Mains inlet, hour meter and voltage selector of a laboratory pump sit together on one panel, which closes a 180 mm long gap in the side of a steel tray. With heights from the floor and lengths forward from the rear fixing holes, the tray has M3 threads at 0 and 195 mm, at heights 19 and 27.5, its walls end at 52 and its underside is at 10; the inlet needs a 45 × 27 mm opening at (92, 29.5), the meter 36.8 × 24.1 at (40, 30), both with snaps for 1.5 mm sheet, the selector 18 × 9 at (167.5, 27) with M3 threads 16.5 mm to each side, and an M4 earth stud goes at (136, 18). A cover at least 2.5 mm outside the tray's wall shows the panel through a window that ends at height 52; inside, a leg of the pump, which floats on rubber mounts, begins at 202 mm, 11.5 mm in from the tray's outer face, and reaches up to height 57; the panel takes the push of the mains plug, in rooms of 5 to 45 °C, and 3,000 a year are wanted.

The snaps of inlet and meter settle the thickness at 1.5 mm. That is thin for a panel that someone pushes a plug into, and the inlet's opening leaves only 8 mm of height below it and 12.5 above. So both long edges are bent inward as 12 mm flanges, which stiffen the sheet across the gap.

The lower flange passes under the tray with 0.5 mm to spare, and the upper one clears the tray's walls by 2 mm. At the front the upper flange stops 10 mm short of the panel's end, which keeps it 7 mm behind the pump's leg. The panel is 212 mm long and 47.5 high. Its top edge, at 55.5 mm, lies behind the edge of the cover's window, so no gap shows there.

All openings are laser cut in the flat sheet before bending, with 3.4 mm holes for the M3 screws and 4.3 mm for the earth stud. I use stainless 304, passivated: it stays in view without paint, and the earth connection meets bare metal.

The model, in build123d:

```python
"""Side panel, lying on its outer face. X is the length forward, with the rear fixing holes at 69; Y is the height from the floor; Z points into the tray."""

from build123d import *

PANEL_T = 1.5
PANEL_Y, PANEL_Z, PANEL_FLANGE, PANEL_SCREWS = (62, 274), (8, 55.5), 12, [(y, z) for y in (69, 264) for z in (19, 27.5)]
MAINS_AT, METER_AT, SELECTOR_AT, EARTH_AT, SELECTOR_EARS = (161, 29.5), (109, 30), (236.5, 27), (205, 18), 16.5
MAINS_CUT, METER_CUT, SELECTOR_CUT = (45, 27), (36.8, 24.1), (18, 9)
CUT = Mode.SUBTRACT
SELECTOR_SCREWS = [(SELECTOR_AT[0] + side * SELECTOR_EARS, SELECTOR_AT[1]) for side in (-1, 1)]


def outline(*points, mirrored=False):
    """A face through points; a pair of points is an arc through the first to the second. mirrored adds the half beyond x = 0."""
    with BuildSketch() as sketch:
        with BuildLine():
            here = points[0]
            for step in points[1:] if mirrored or points[-1][-1] == here else (*points[1:], here):
                here = (ThreePointArc(here, *step) if isinstance(step[0], tuple) else Line(here, step)) @ 1
            if mirrored:
                mirror(about=Plane.YZ)
        make_face()
    return sketch.face()


def turned(*points):
    """An outline of (radius, z), revolved."""
    with BuildPart() as body:
        with BuildSketch(Plane.XZ):
            add(outline(*points))
        revolve(axis=Axis.Z)
    return body.part


def raised(face, z0, z1, draft=0):
    """A face extruded from z0 to z1, narrowing by draft on the way."""
    with BuildPart() as body:
        extrude(face, abs(z1 - z0), taper=draft)
    return (body.part if body.part.center().Z * (z1 - z0) > 0 else body.part.mirror(Plane.XY)).translate((0, 0, z0))


def ring(r0, r1, z0, z1):
    return turned((r0, z0), (r1, z0), (r1, z1), (r0, z1))


def oblong(x0, x1, y0, y1, r=0):
    with BuildSketch() as sketch:
        with Locations(((x0 + x1) / 2, (y0 + y1) / 2)):
            RectangleRounded(abs(x1 - x0), abs(y1 - y0), r) if r else Rectangle(abs(x1 - x0), abs(y1 - y0))
    return sketch.face()


def pierced(face, *holes):
    """face less holes: faces, or (diameter, places)."""
    with BuildSketch() as sketch:
        add(face)
        for hole in holes:
            if isinstance(hole, tuple):
                with Locations(hole[1]):
                    Circle(hole[0] / 2, mode=CUT)
            else:
                add(hole, mode=CUT)
    return sketch.face()


def wall(x0, x1, high, t, r=4):
    return (oblong(x0, x1, -high, high, r) & oblong(x0, x1, 2 * t, high)).face()


def folded(t, base, walls):
    with BuildPart() as sheet:
        extrude(base, t)
        for place, face in walls:
            box = face.bounding_box()
            bend = Pos(0, -2 * t, 2 * t) * (Plane.YZ * (ring(t, 2 * t, box.min.X, box.max.X) & raised(oblong(0, 2 * t, -2 * t, 0), box.min.X, box.max.X)))
            add([place * bend, place * (Plane.XZ * raised(face, 0, t))])
    return sheet.part


def panel_sheet():
    (y0, y1), t = PANEL_Y, PANEL_T
    cuts = [oblong(y - w / 2, y + w / 2, z - h / 2, z + h / 2, 0.8) for (y, z), (w, h) in ((MAINS_AT, MAINS_CUT), (METER_AT, METER_CUT), (SELECTOR_AT, SELECTOR_CUT))]
    half = (y1 - y0) / 2
    return t, pierced(oblong(y0, y1, PANEL_Z[0] + 2 * t, PANEL_Z[1] - 2 * t), (3.4, PANEL_SCREWS + SELECTOR_SCREWS), (4.3, [EARTH_AT]), *cuts), [
        (Location((y0 + half, PANEL_Z[0], 0), 180), wall(-half, half, PANEL_FLANGE, t, 2)),  # flanges bear the push of the mains plug
        (Pos(y0 + half, PANEL_Z[1]), wall(-half, half - 10, PANEL_FLANGE, t, 2))]


result = folded(*panel_sheet())
```
